We need the fixed end for the bellows of a small high-vacuum valve, 3,000 a year. It sits between valve body and air cylinder and closes the vacuum chamber. Heights run from the body's mouth face, plus toward the cylinder.

- Body: 26 mm bore, widened to 30 mm for the first 1.15 mm, for a 26 x 1.5 O-ring.
- Cylinder: face at 0, with a pocket 33.2 mm wide and 2 mm deep. On its floor sits a bush flange, 13.5 mm wide and 1.5 mm thick, which air can push toward the body with 38 N. A floor groove leads from 6.75 mm radius to open air.
- Bellows: 316L, 20 mm outside, 10 mm inside, 0.125 mm diaphragms, ending at -2.6 mm. Its inside must breathe to the groove at any fitted angle.
- Stem: 7.85 mm, sliding through the centre.

Duty: 1e-8 mbar, 4 bar absolute in a fault, 80 °C bake, helium-tight.

The ring seals on one side and must breathe on the other. It is turned from 316L bar, the bellows' own steel, so the two can be welded without filler.

- **Weld lip:** 20 mm outside, 0.8 mm thick and 0.8 mm high. A solid face would draw the heat away from a 0.125 mm diaphragm.
- **Spigot:** 25.9 mm, centred in the 26 mm bore. It also forms the inner wall of the O-ring's groove.
- **Flange:** 33 mm wide and 2 mm thick, which fills the pocket's depth. It lands on metal outside the 30 mm recess, so the O-ring is squeezed by 0.35/1.5 = 23%.
- **Back recess:** 19 mm wide and 1.6 mm deep. It shuts the bush in with 0.1 mm play and leaves an open channel round the bush's flange. The 1.5 mm breather, 8 mm off centre, therefore reaches the groove at any angle.
- **Bore:** 9 mm clears the stem by almost 0.6 mm all round, yet still backs the bush.

Lip, spigot and seal face are cut in one chucking, so they run true to each other.

The model, in build123d:

```python
"""Bonnet ring. Its z = 0 is the weld lip's end, at -2.6 mm from the body's mouth face; +z runs toward the cylinder."""

from build123d import *

BELLOWS_D = 20
LIP_BORE = 18.4
LIP_H = 0.8
BONNET_D, BONNET_T, BONNET_BORE, SPIGOT_D, SPIGOT_H = 33, 2, 9, 25.9, 1.8
BONNET_RECESS_D, BREATHER_D, BREATHER_R = 19, 1.5, 8
BONNET_H = LIP_H + SPIGOT_H + BONNET_T
BUSH_FLANGE = 1.5
BONNET_RECESS = BUSH_FLANGE + 0.1
CUT = Mode.SUBTRACT


def disc(d, z0, z1, mode=Mode.ADD):
    """A round step or bore from z0 to z1."""
    with Locations((0, 0, (z0 + z1) / 2)):
        Cylinder(d / 2, abs(z1 - z0), mode=mode)


with BuildPart() as ring:
    disc(BELLOWS_D, 0, LIP_H)
    disc(SPIGOT_D, LIP_H, LIP_H + SPIGOT_H)
    disc(BONNET_D, LIP_H + SPIGOT_H, BONNET_H)
    disc(LIP_BORE, 0, LIP_H, CUT)
    disc(BONNET_BORE, 0, BONNET_H, CUT)
    disc(BONNET_RECESS_D, BONNET_H - BONNET_RECESS, BONNET_H, CUT)
    with Locations((BREATHER_R, 0)):
        Hole(BREATHER_D / 2)

result = ring.part
```
